A warehouse robot is craned on and off its grid by a single point on top, and this part is that point. The crane's claw is up to 25 mm thick and closes round a 14 mm neck under a 20 mm head; the pull is 1.7 kN, upward. The part stands on a 12 mm aluminium plate with an M16 threaded hole, and 40 mm are free underneath, where an M16 nut, 14.8 mm high, can go. Take the plate's top as the datum. A lid hinged 326.5 mm to one side and 68 mm below it opens past the part, and the edge of the lid's opening sweeps an arc of 386 mm radius round that hinge. The claw needs the neck at least 75 mm above the plate. Indoor use, 1,000 a year.

The claw fixes neck and head, and the lid's arc limits how high they can stand. I turn the part from C45 bar in two set-ups and zinc plate it.

The neck is 14 mm across from 78 to 107 mm, which gives a 25 mm claw 4 mm of play. The head tapers to 6 mm at the top, 130 mm up. That guides the claw on, and keeps the tip 1.6 mm inside the lid's arc: its far edge is 384.4 mm from the hinge.

Below the neck the body widens to 40 mm, so a sideways tug is taken by a broad face on the plate instead of the thread alone. The M16 thread reaches 32 mm down, through plate and nut. A 13 mm undercut lets the shoulder seat; it is the weakest section, at 1,700 / 133 = 13 MPa.

CAD program (build123d, mm):

```python
"""Lifting knob."""

from build123d import *

KNOB_PROFILE = [(0, -32), (6.5, -32), (8, -30.5), (8, -4), (6.5, -4), (6.5, 0), (19.5, 0), (20, 0.5), (20, 38), (10, 52), (10, 72), (7, 78), (7, 107), (10, 107), (10, 112), (3, 130), (0, 130)]


def outline(points):
    """A sketch through corners (x, y), or (x, y, radius) where one is rounded."""
    if sum(a[0] * b[1] - a[1] * b[0] for a, b in zip(points, points[1:] + points[:1])) < 0:
        points = points[::-1]
    with BuildSketch() as sketch:
        Polygon(*[p[:2] for p in points], align=None)
        for x, y, radius in (p for p in points if len(p) == 3):
            fillet(sketch.vertices().sort_by_distance((x, y, 0))[0], radius)
    return sketch.sketch


def spin(profile, mode=Mode.ADD):
    revolve(Plane.XZ * outline(profile), Axis.Z, mode=mode)


with BuildPart() as knob:
    spin(KNOB_PROFILE)

result = knob.part
```
